This is the part that turns liquid into droplets. It spins under the spray head on a motor shaft, at 7,000 rpm with 10 L/min and up to 15,000 rpm with less. The motor gives 0.2 N m.

Datum is your underside, where a wing nut clamps it. The shaft there is 5 mm, with a flat 2 mm from its axis; it steps up to 8 mm at 6.5 mm above the datum, and you are clamped against that step. Liquid falls from a ring-shaped opening, 18 to 36 mm across, whose lower edge is 9 mm above the datum and 40 mm across outside. Don't touch it.

Farmers take the part off by hand to rinse it. It sees every farm chemical, and now and then a stalk. We build 40,000 a year.

Torque sets the diameter. Throwing 0.167 kg/s from a radius of 40 mm at 733 rad/s takes 0.2 N m, all that the motor has, so the disc is 80 mm across.

PP-GF30 stands up to the chemicals and is light, which matters at 15,000 rpm, where the rim runs at 63 m/s. It is injection moulded, parted at its flat underside.

The plate is 2.4 mm thick. Twelve ribs from 12 to 32 mm radius pick up the liquid under the opening and bring it to speed; at 5 mm high they pass 4 mm below the opening's edge. Forty teeth at the rim then split the sheet into gaps of about 2.7 mm. Each tooth weighs about 0.09 g and pulls outward with some 8.5 N at top speed, which bends its root with some 3 MPa.

The hub is 6.5 mm high, to fill the space between nut and step. Its 5.1 mm hole has a flat, so the shaft drives the disc by shape and the wing nut only has to clamp it.

CAD program (FreeCAD, mm):

```python
"""Spray disc. Ribs sling the liquid against a ring of teeth; its hole has a flat for the shaft's."""

import math
import FreeCAD as App
import Part
from FreeCAD import Vector

DISC_D = 80
Z = Vector(0, 0, 1)


def tan(degrees):
    return math.tan(math.radians(degrees))


def rectangle(w, h, z):
    corners = [Vector(i * w / 2, j * h / 2, z) for i, j in ((-1, -1), (1, -1), (1, 1), (-1, 1))]
    return Part.makePolygon(corners + corners[:1])


def prism(w, h, z0, z1, draft=1.0):
    """The rectangle at z0, drawn to z1 and narrowing by the draft."""
    inset = 2 * (z1 - z0) * tan(draft)
    return Part.makeLoft([rectangle(w, h, z0), rectangle(w - inset, h - inset, z1)], True, True)


def polar(shape, radius, count):
    """Copies of the shape around Z, each turned to face outward."""
    moved = shape.translated(Vector(radius, 0, 0))
    return [moved.rotated(Vector(0, 0, 0), Z, k * 360 / count) for k in range(count)]


DISC_HUB, DISC_FLAT = 6.5, 2

disc = Part.makeCylinder(DISC_D / 2, 2.4)
hub = Part.makeCone(13 / 2, 13 / 2 - DISC_HUB * tan(2), DISC_HUB)
teeth = polar(prism(4.4, 3.2, 2, 9, 2), DISC_D / 2 - 2.6, 40)
ribs = polar(prism(20, 1.4, 2, 5, 2), 22, 12)
disc = disc.multiFuse([hub] + teeth + ribs).removeSplitter()

bore = Part.makeCylinder(5.1 / 2, DISC_HUB)
bore = bore.cut(Part.makeBox(4 - (DISC_FLAT + 0.05), 8, 9, Vector(DISC_FLAT + 0.05, -4, -1)))
disc = disc.cut(bore)

result = disc
Part.show(result)
```
